A carriage runs along a gantry's crossbeam at up to 1 m/s and has no brake. A screw-in shock absorber near each end of the beam catches it, and this part holds the absorber.

1. The beam's back is a 10 mm folded sheet. It is flat up to 22.5 mm below the beam's top.
2. The absorber has an M25 x 1.5 thread and lies parallel to the beam. Its axis is 55 mm behind the back face and 55 mm above the beam's top.
3. It takes 250 J in a 40 mm stroke.
4. A cable tray runs along the beam, 110 mm behind the back face.
5. A cover lies over the beam's top and ends 10 mm short of its back edge. The bellows under it reaches 17 mm behind the back face, so the holder must come up behind that.
6. 80 a year, one at each end.

The absorber pushes with at least 250 J / 40 mm = 6.3 kN, square to the holder's face. That calls for thickness: 25 mm S235 plate, laser-cut, with the M25 x 1.5 thread drilled and tapped in it.

The plate is welded to the beam's back along 110 mm, from 30 to 140 mm below the top, so the weld stays on flat steel and off the bend. From there it slants back and rises 8 mm behind the bellows as an arm 60 mm wide. The arm's rear edge is 85 mm behind the beam, 25 mm short of the cable tray.

The weakest section runs 67 mm across the slant, from the weld's upper end. There the push bends and twists the plate at once, for about 90 MPa of bending and 25 MPa of shear.

Being flat and threaded right through, the same piece serves the other end, the same way round.

CAD program (CadQuery, mm):

```python
"""Y stop."""

import cadquery as cq

Y_BUFFER_D = 25
BEAM_W = 300
Y_STOP_T, Y_STOP_FOOT, Y_STOP_ARM, Y_BUFFER_AT, Y_BUFFER_LAND = 25, (1880, 1990), 60, (-205, 2075), 25  # behind the bellows


def make_y_stop():
    """Welded to the crossbeam's back, which lies on x = -150; the beam's top lies on y = 2020. x runs toward the beam and y up."""
    (low, high), (x, z), root = Y_STOP_FOOT, Y_BUFFER_AT, -BEAM_W / 2
    inner, outer, top = x + Y_STOP_ARM / 2, x - Y_STOP_ARM / 2, z + Y_BUFFER_LAND
    return (
        cq.Workplane("XY")
        .polyline([(root, low), (root, high), (inner, high + root - inner), (inner, top), (outer, top), (outer, high)])
        .close()
        .moveTo(x, z)
        .circle(Y_BUFFER_D / 2)
        .extrude(Y_STOP_T)
    )


result = make_y_stop()
```
